Two axles carry a 410 kg sprayer that runs on pipes in the row and on concrete between rows. One is driven, one idles; make them the same. 80 a year.

From mid-length, on both sides:
- ball bearing centred at 200, bore 25, locked by a set screw
- loose spacer from the bearing's inner ring, at 214, to the rail wheel hub, at 232
- rail wheel hub from 232 to 312, rail load at 275
- floor wheel hub from 312 to 372, load at 342
- a cap against the end, held by an M8 screw

On one side only, a chain sprocket's hub runs from 131 to 159. All hubs have a 25 mm bore and a keyway for 8 × 7 keys. The worst wheel load is 1,210 N, on either pair of wheels. Peak torque is 38 N m. Wheels must come off outward. Expect water and spray mist.

Bending decides. On the floor wheels the load hangs 142 mm outside the bearing: 172 N m, constant between the bearings. There the sprocket's keyseat leaves about 1,250 mm³, so 137 MPa; on rails it is 73 MPa. The axle turns under this load and the keyseat is a notch, so I choose quenched and tempered 42CrMo4, zinc plated.

One diameter from end to end lets every hub slide on from outside. Bright bar is faced to 744 mm, then ground just under 25. One 125 mm keyseat on each side serves both wheels. A 25 mm one takes the sprocket: 38 N m is 3,040 N at the surface, about 45 MPa on the seat's flank. The seats are 4 mm deep and in line, for one clamping. Each end is tapped M8, 20 deep. On the idler the sprocket seat stays empty, which keeps one part number.

The part in CadQuery (millimetres):

```python
"""Axle. Both axles are alike; the idler's sprocket seat stays empty."""

import cadquery as cq

GAUGE = 550
AXLE_D = 25
AXLE_FIT = 0.04
RAIL_WHEEL_W = 70
FLOOR_HUB_L = 60
HUB_L = 80
HUB_FLANGE_T = 8
AXLE_TAP_DEPTH = 20
KEY_25 = (8, 7, 4, 3.3)
WHEEL_KEY_L = 125
SPROCKET_KEY_L = 25
HUB_X = (GAUGE - RAIL_WHEEL_W) / 2 - HUB_FLANGE_T
AXLE_END = HUB_X + HUB_L + FLOOR_HUB_L  # the cap seats on the axle; the bearing is slid up to its spacer, then locked
WHEEL_KEY_X = HUB_X + (HUB_L + FLOOR_HUB_L) / 2 - 2
CHAIN_X = 155
TOOTH_W = 7.2
SPROCKET_L = 28
SPROCKET_X = CHAIN_X + (TOOTH_W - SPROCKET_L) / 2


def keyseat(d, key, length, *middles):
    """Round-ended seats in a shaft about z, toward +x."""
    return (
        cq.Workplane("YZ", origin=(d / 2 - key[2], 0, 0))
        .pushPoints([(0, z) for z in middles])
        .slot2D(length, key[0], 90)
        .extrude(d)
    )


r = (AXLE_D - AXLE_FIT) / 2
axle = cq.Workplane("XY").circle(r).extrude(AXLE_END, both=True).faces("<Z or >Z").edges().chamfer(1)
for end in ("<Z", ">Z"):
    axle = axle.faces(end).workplane(origin=(0, 0, 0)).cboreHole(6.8, 8, AXLE_TAP_DEPTH, AXLE_TAP_DEPTH + 4)

result = (
    axle
    .cut(keyseat(AXLE_D, KEY_25, WHEEL_KEY_L, -WHEEL_KEY_X, WHEEL_KEY_X))
    .cut(keyseat(AXLE_D, KEY_25, SPROCKET_KEY_L, SPROCKET_X))
)
```
